On the front of a hoist's rope guide, this piece frames the slot where a 13 mm rope leaves, works the limit stops and carries the shoe that keeps the guide from turning. Angles run downward from the horizontal through the drum axis, stations along the drum from the rope: the guide's back has a radius of 149 mm, M6 holes at 4, 16 and 49 degrees on station -19, and a 16 mm wide slot from 2 to 47 degrees; a 10 mm stiffening bar will be welded on at station 22. The adjustable stops hang at 171 to 181 mm in front of the axis, down to 1 mm below its height, and resist with 30 N; the shoe, with a pocket 33.6 x 4 mm and 21 mm deep, must face a 14 mm bar at 63 degrees on a radius of 165 mm, and a like bar at -7 degrees must be cleared. The rope runs off the drum on a radius of 135 mm, and with the hook at the top it leans 5% along the drum. Yearly need: 2000, greased.

One sheet can do all three jobs, so I laser-cut it from 4 mm S235, fold a tab at each end on the brake and press the rest to the guide's radius between two blocks, as the tabs would not pass through rolls. The thickness is that of the shoe's pocket. The slot is 16 mm wide like the guide's, 1.5 mm clear on each side of a rope that hangs straight. With the hook at the top the rope's lean comes to 3.6 mm over the 72 mm from the drum to this plate, so it rubs on the slot's side. As drawn, the slot's edges are square and would wear the rope's wires: they must be rounded to 1.5 mm on both faces before the plate is bent. The upper tab is 6 mm wide and reaches a radius of 180 mm, so it overlaps the stops by almost 9 mm. The stop's 30 N acts about 23 mm from the plate: 690 N mm over 24 mm³ is 29 MPa. The lower tab is 32 mm wide, which leaves 0.8 mm on each side in the shoe's pocket, with a 4 mm hole for a pin 6 mm from its end. All three screw holes lie on one side of the slot, where the guide is tapped; the welded bar stiffens the other.

The part in OpenSCAD (millimetres):

```openscad
// Outlet plate. The wear plate round the rope's slot. Its upper tab strikes the limit stops, and its lower one carries the shoe.

$fn = 96;
eps = 0.01;

CLEARANCE_6 = 6.6;
GUIDE_R = 149;
GUIDE_ENDS = [-30, 28];
GUIDE_SLOT_W = 16;
GUIDE_SCREW_AT = -19;
// the upper tab clears the bar at -7 degrees by 3.8, and the shoe clears the one at 63 degrees by 2.7
OUTLET_T = 4;
OUTLET_ARC = [1, 54.5];
OUTLET_FLAT = 4.2;
OUTLET_SLOT = [5, 44];
OUTLET_SCREW_ANGLES = [4, 16, 49];
STRIKER_W = 6;
TAB_R = 180;
TONGUE_SPAN = [-10, 22];
TAB_ROOT = GUIDE_R + 2 * OUTLET_T;
OUTLET_TABS = [[GUIDE_ENDS[0], GUIDE_ENDS[0] + STRIKER_W], TONGUE_SPAN];
SHOE_DEPTH = 20.5;
SHOE_PIN_D = 4;
SHOE_PIN_AT = 6;

t = OUTLET_T;

function polar(r, angle) = [r * cos(angle), r * sin(angle)];

function arc(r, start, end, steps = 48) =
    [for (i = [0:steps]) polar(r, start + (end - start) * i / steps)];

// A place on a cylinder, with z pointing outward and y round it.
module radial(angle, r, station) {
    rotate(angle) translate([r, 0, station]) rotate([0, 90, 0]) children();
}

module sector(inner, outer, start, end) {
    polygon(concat(arc(outer, start, end), arc(inner, end, start)));
}

// Extrudes a sketch between two stations.
module pad(span) {
    translate([0, 0, span[0]]) linear_extrude(span[1] - span[0]) children();
}

module bore(d, start, end) {
    translate([0, 0, start]) cylinder(d = d, h = end - start);
}

// The centre of a tab's bend, with y pointing away from the plate.
module bend(i) {
    side = [-1, 1][i];
    rotate(OUTLET_ARC[i])
        translate([TAB_ROOT, side * OUTLET_FLAT])
            mirror([0, side < 0 ? 1 : 0])
                children();
}

module plate_profile() {
    sector(GUIDE_R, GUIDE_R + t, OUTLET_ARC[0], OUTLET_ARC[1]);
    for (i = [0, 1])
        bend(i) translate([-2 * t, -OUTLET_FLAT - eps]) square([t, OUTLET_FLAT + eps]);
}

module tab_profile() {
    polygon(concat(
        [[TAB_R - TAB_ROOT, t]],
        arc(t, 90, 180),
        [[-t, -eps], [-2 * t, -eps]],
        arc(2 * t, 180, 90),
        [[TAB_R - TAB_ROOT, 2 * t]]
    ));
}

difference() {
    union() {
        pad(GUIDE_ENDS) plate_profile();
        for (i = [0, 1])
            pad(OUTLET_TABS[i]) bend(i) tab_profile();
    }

    // rope's slot
    pad([-GUIDE_SLOT_W / 2, GUIDE_SLOT_W / 2])
        sector(GUIDE_R - 1, TAB_ROOT, OUTLET_SLOT[0], OUTLET_SLOT[1]);
    for (angle = OUTLET_SLOT)
        radial(angle, GUIDE_R, 0) bore(GUIDE_SLOT_W, -1, 2 * t);

    // screws
    for (angle = OUTLET_SCREW_ANGLES)
        radial(angle, GUIDE_R + t, GUIDE_SCREW_AT) bore(CLEARANCE_6, -t - 1, 1);

    // shoe's pin
    radial(OUTLET_ARC[1], TAB_R - SHOE_DEPTH, (TONGUE_SPAN[0] + TONGUE_SPAN[1]) / 2)
        translate([0, OUTLET_FLAT + 1.5 * t, SHOE_DEPTH - SHOE_PIN_AT])
            rotate([-90, 0, 0])
                bore(SHOE_PIN_D, -t, t);
}
```
